Cover for the encoder on the back of a servo motor: it keeps water out to IP67 and carries the encoder socket. Measure from the bracket face it closes against, and from the motor axis.

The bracket has a round register 77 across and 2.5 high, four M4 threads on a 96 circle from 45°, and a flat seat that runs up to 63 above the axis, 40 wide. A gasket 1 thick goes between and should be squeezed to 0.8. Inside, a 66 circuit board has its rear face at 20.3, with parts 5.5 high on it.

The socket points up, centred at 20: flange 38 square, M3 screws on a 29.4 square, barrel 28.5 across and 8 deep, solder cups to 13. The board's plug, 11.8 wide, must be pushed home through the socket's opening. The cover may end no further back than 40. Coolant outside; 10,000 a year.

A closed cup with a tower is a natural die casting, here in A380 with 1° of draft outside and 1.5° inside. Only the sealing face, holes and socket seat are machined.

The cup is 84 across with 3.2 walls, which clears the board and leaves at least 0.2 a side on the 77 register. It is 39.2 long and ends at 40 from the bracket.

Four ears carry the M4 screws outside the wall. Under each, a metal pad 0.8 high meets the bracket and fixes the gasket's squeeze whatever the screw torque.

The tower is 40 wide and its top is milled at 62 above the axis. A 29.1 opening takes the socket's barrel and lets the plug through first. The tower roof is only 3.2 thick, too thin for blind M3 threads, so blocks 9.5 deep fill its upper corners. The threads are 6.2 deep and do not break into the inside.

The part in CadQuery (millimetres):

```python
"""Encoder cover. z runs rearward from its sealing face, 0.8 behind the bracket face; y runs up from the motor axis.

HOUSING_END, COVER_AT, SIGNAL_AT and OVERALL_END count from the motor's front mounting face.
"""

from math import cos, radians, sin, sqrt, tan
import cadquery as cq

PITCH = {3: 0.5, 4: 0.7, 6: 1.0, 8: 1.25}
CLEARANCE = {3: 3.4, 4: 4.5, 6: 6.6}
DRILL_POINT = 140
CAST_STOCK = 0.6
CAST_FILLET = 1
OUTER_DRAFT, INNER_DRAFT = 1.5, 3
GASKET_SEATED = 0.8
PAD_STOCK = GASKET_SEATED + CAST_STOCK
HOUSING_END = 150
COVER_SEAT = 5
OVERALL_END = 195
COVER_AT = HOUSING_END + COVER_SEAT + GASKET_SEATED
COVER_LENGTH = OVERALL_END - COVER_AT
COVER_D, COVER_WALL, COVER_EDGE, COVER_DRAFT = 84, 3.2, 1.5, 1
COVER_CIRCLE = 96
COVER_EAR = 14
COVER_EAR_THICK = 5.5
COVER_PAD = 7.5
COVER_THREAD = 4
TOWER_WIDTH, TOWER_TOP, TOWER_BLOCK = 40, 62, (5, 9.5)
TOWER_DEPTH = 6.2
SIGNAL_SHELL = (31.8, 38, 29.4, 28.5, 1.6)  # size 20, 1 1/4-18 UNEF
SHELL_PLAY = 0.6
SIGNAL_AT = 175
SHELL_THREAD = 3


def slope(degrees):
    return tan(radians(degrees))


def polar(r, degrees):
    return r * cos(radians(degrees)), r * sin(radians(degrees))


COVER_SCREWS = [polar(COVER_CIRCLE / 2, 45 + 90 * k) for k in range(4)]


def shell_holes(shell):
    return [(x * shell[2] / 2, y * shell[2] / 2) for x, y in ((1, 1), (-1, 1), (-1, -1), (1, -1))]


def outline(base, radius, blend, corners):
    """A circle blended into a tower with square corners (u, v, radius), given for its right side from the bottom up."""
    half = corners[0][0]
    u = half + blend
    v = sqrt((radius + blend) ** 2 - u**2)
    foot_u, foot_v = u * radius / (radius + blend), v * radius / (radius + blend)
    rounded = corners + [(-p[0], p[1], p[2]) for p in corners[::-1]]
    points = [cq.Vector(half, v)] + [cq.Vector(p[0], p[1]) for p in rounded] + [cq.Vector(-half, v)]

    wire = base.moveTo(half, v)
    for before, corner, after, (_, _, r) in zip(points, points[1:], points[2:], rounded):
        start = corner + (before - corner).normalized() * r
        end = corner + (after - corner).normalized() * r
        wire = wire.lineTo(start.x, start.y).tangentArcPoint((end.x, end.y), relative=False)
    return (
        wire.lineTo(-half, v)
        .tangentArcPoint((-foot_u, foot_v), relative=False)
        .threePointArc((0, -radius), (foot_u, foot_v))
        .tangentArcPoint((half, v), relative=False)
        .close()
    )


def drill_depth(thread, depth):
    """The full diameter of a tap drill runs two pitches past the thread."""
    return depth + 2 * PITCH[thread]


def tapped_profile(thread, depth):
    """A blind tapped hole with a chamfered mouth, (r, depth)."""
    core, deep = (thread - PITCH[thread]) / 2, drill_depth(thread, depth)
    mouth = thread / 16
    return [(thread / 2 + mouth, 0), (thread / 2, mouth), (thread / 2, depth), (core, depth), (core, deep), (0, deep + core / slope(DRILL_POINT / 2))]


def tapped_hole(thread, depth):
    """The hole runs down along -y from the origin."""
    points = [(0, 0)] + [(r, -y) for r, y in tapped_profile(thread, depth)]
    return cq.Workplane("XY").polyline(points).close().revolve(360, (0, 0, 0), (0, 1, 0))


def cover_outline(base, top):
    """The round cover with its tower."""
    return outline(base, COVER_D / 2, 3, [(TOWER_WIDTH / 2, top, 2)])


TOWER_CAST = TOWER_TOP + 1.2
TOWER_CENTRE = SIGNAL_AT - COVER_AT
TOWER_BORE, TOWER_BORE_DEPTH = SIGNAL_SHELL[3] + SHELL_PLAY, TOWER_BLOCK[1] + 3


def cover_room(base):
    """Inside the cover; the blocks in the tower's corners take the receptacle screws."""
    half, roof = TOWER_WIDTH / 2 - COVER_WALL, TOWER_TOP - COVER_WALL
    side = [(half, TOWER_TOP - TOWER_BLOCK[1], 2), (half - TOWER_BLOCK[0], TOWER_TOP - TOWER_BLOCK[1], 1), (half - TOWER_BLOCK[0], roof, 2)]
    return outline(base, COVER_D / 2 - COVER_WALL, 5, side)


def encoder_cover_casting():
    base = cq.Workplane("XY", origin=(0, 0, -PAD_STOCK))
    cover = (
        cover_outline(base, TOWER_CAST)
        .extrude(COVER_LENGTH + PAD_STOCK, taper=COVER_DRAFT)
        .faces(">Z")
        .edges()
        .fillet(COVER_EDGE - 0.3)
    )
    for angle in (45, 135):
        ears = base.slot2D(COVER_CIRCLE + COVER_EAR, COVER_EAR, angle).extrude(COVER_EAR_THICK + PAD_STOCK, taper=INNER_DRAFT)
        cover = cover.union(ears)
    room = (
        cover_room(base)
        .extrude(COVER_LENGTH - COVER_WALL + PAD_STOCK, taper=OUTER_DRAFT)
        .faces(">Z")
        .edges()
        .fillet(CAST_FILLET - 0.2)
    )
    return cover.cut(room)


top = cq.Plane(origin=(0, TOWER_TOP, TOWER_CENTRE), xDir=(-1, 0, 0), normal=(0, 1, 0))

# the sealing face and the tower's top are machined flat
machined = (
    cq.Workplane("XY")
    .box(2 * COVER_D, COVER_D + TOWER_TOP, 2 * COVER_LENGTH, centered=(True, False, False))
    .translate((0, -COVER_D, 0))
)
pads = cq.Workplane("XY").pushPoints(COVER_SCREWS).circle(COVER_PAD / 2).extrude(-GASKET_SEATED)
screw_holes = (
    cq.Workplane("XY", origin=(0, 0, -2 * GASKET_SEATED))
    .pushPoints(COVER_SCREWS)
    .circle(CLEARANCE[COVER_THREAD] / 2)
    .extrude(COVER_LENGTH)
)
bore = cq.Workplane(top).circle(TOWER_BORE / 2).extrude(-TOWER_BORE_DEPTH)

cover = encoder_cover_casting().intersect(machined).union(pads).cut(screw_holes).cut(bore)
for x, z in shell_holes(SIGNAL_SHELL):
    cover = cover.cut(tapped_hole(SHELL_THREAD, TOWER_DEPTH).translate((x, TOWER_TOP, TOWER_CENTRE + z)))

result = cover
```
